A tube-gauging station has a square portal that carries four measuring slides. This piece is the portal's left side. Datum: its centre line, level with the gauge axis; x points to that axis, z up.

- Foot plate: upper face at z −352.
- Top beam and lower bar: 60 mm square, centre lines at z +215 and −215, both running toward +x.
- Slide bed, on a plane 30 mm in front: 6 mm pins at x −18, z −74.5 and −134.5; M5 bolts at x ±18, z −92.5 and −116.5.
- Electronics box, on a plane 30 mm outward: M5 screws 15 mm either side of centre, z 80 and 210.
- Two 4 mm air tubes and a 3.5 mm lead must run hidden from about z −20 to −300.
- Load: 200 N sideways at z 0, 78 mm in front of the centre line. Movement there stays under 0.05 mm.
- Indoor mill hall; 20 a year.

Stiffness decides the section, not strength. Taken as a cantilever from its foot, a 60 × 60 × 5 mm square tube bends 0.026 mm under 200 N at 352 mm, and its twist adds about 0.006 mm at the load. A 40 × 40 × 3 mm tube would move about 0.18 mm, twist included.

S235 tube is sawn to length and welds readily. The top is cut at 45° to meet the beam, which closes the corner without a cap. The hollow section also hides the air tubes and the lead. They enter and leave through two 25 mm holes in the inner face, large enough for snap-in bushes.

The 5 mm wall gives each M5 screw about six turns of thread, so no inserts are needed. The pin holes are 5.97 mm, to grip 6 mm dowels. All holes are drilled, tapped and reamed after the portal is welded; made earlier, they would move with the weld's pull.

The part in build123d (millimetres):

```python
"""Left upright."""

from build123d import *

PRESS = 0.03
PIN = 6
STAND_D = 350
MID_Y = STAND_D / 2
TABLE_Z = 710
ANGLE_T = 4
TABLE_T = 12
TABLE_TOP = TABLE_Z + ANGLE_T + TABLE_T
GAUGE_Z = 1090
TUBE, TUBE_T, TUBE_R = 60, 5, 7.5
PORTAL_R = 215  # gauge axis to the middle of each member
PORTAL_FOOT_T = 12
UPRIGHT_L = GAUGE_Z + PORTAL_R - TABLE_TOP - PORTAL_FOOT_T  # foot to the middle of the mitre
BUSH_HOLE = 25
WAY_IN, WAY_OUT = -20, -300  # across a slide, from its axis
HEAD_FLAT = 21.5
PLATE_T = 8
PLATE_TOP = -HEAD_FLAT
CARRIAGE_H = 28
BED_TOP = PLATE_TOP - PLATE_T - CARRIAGE_H
BED_SLOTS = (-18, 18)
BED_SLOT_Z = 47
BED_BOLTS = [(x, BED_TOP - BED_SLOT_Z + z) for x in BED_SLOTS for z in (-12, 12)]
BED_PIN_X = 18
BED_PINS = (17, 77)
DISTRIBUTOR_AT = (PORTAL_R + TUBE / 2, 70, 938)
DISTRIBUTOR_SCREWS = [(90, 13), (115, -13)]
BOX_AT = (-PORTAL_R - TUBE / 2, MID_Y, 1270)
BOX_SCREWS = [(x, y) for x in (-15, 15) for y in (-100, 30)]
UP = (0, 0, 1)
FRONT = (0, -1, 0)
LEFT = (-1, 0, 0)
RIGHT = (1, 0, 0)
HIGH = (Align.CENTER, Align.CENTER, Align.MAX)


def at(point, z=UP, x=None):
    """A place at the point, with its z (and x) pointing that way."""
    return Location(Plane(point, x_dir=x, z_dir=z))


def bore(d, depth):
    Cylinder(d / 2, depth, align=HIGH, mode=Mode.SUBTRACT)


def mitre(point, waste):
    """Saws off all that lies on that side of the point."""
    split(bisect_by=Plane(point, z_dir=waste), keep=Keep.BOTTOM)


def square_tube(size, wall, radius, low, high):
    with BuildSketch(Plane.XY.offset(low)) as section:
        RectangleRounded(size, size, radius)
        RectangleRounded(size - 2 * wall, size - 2 * wall, radius - wall, mode=Mode.SUBTRACT)
    extrude(section.sketch, high - low)


def wall_holes(holes):
    for d, point, side in holes:
        with Locations(at(point, side)):
            bore(d, 2 * TUBE_T)


def upright_holes(side):
    """Diameter, place and face of each hole in the left (-1) or right (1) upright; z = 0 at the gauge axis."""
    holes = [(5, (x, -TUBE / 2, z), FRONT) for x, z in BED_BOLTS] + [(PIN - PRESS, (-BED_PIN_X, -TUBE / 2, BED_TOP - z), FRONT) for z in BED_PINS]
    holes += [(BUSH_HOLE, (-side * TUBE / 2, 0, z), (-side, 0, 0)) for z in (WAY_IN, WAY_OUT)]
    if side < 0:
        return holes + [(5, (-TUBE / 2, -x, BOX_AT[2] + y - GAUGE_Z), LEFT) for x, y in BOX_SCREWS]
    return holes + [(5, (TUBE / 2, DISTRIBUTOR_AT[1] + y - MID_Y, DISTRIBUTOR_AT[2] + z - GAUGE_Z), RIGHT) for y, z in DISTRIBUTOR_SCREWS]


side = -1

with BuildPart() as part:
    square_tube(TUBE, TUBE_T, TUBE_R, PORTAL_R - UPRIGHT_L, PORTAL_R + TUBE / 2)
    mitre((0, 0, PORTAL_R), (-side, 0, 1))
    wall_holes(upright_holes(side))

result = part.part
```
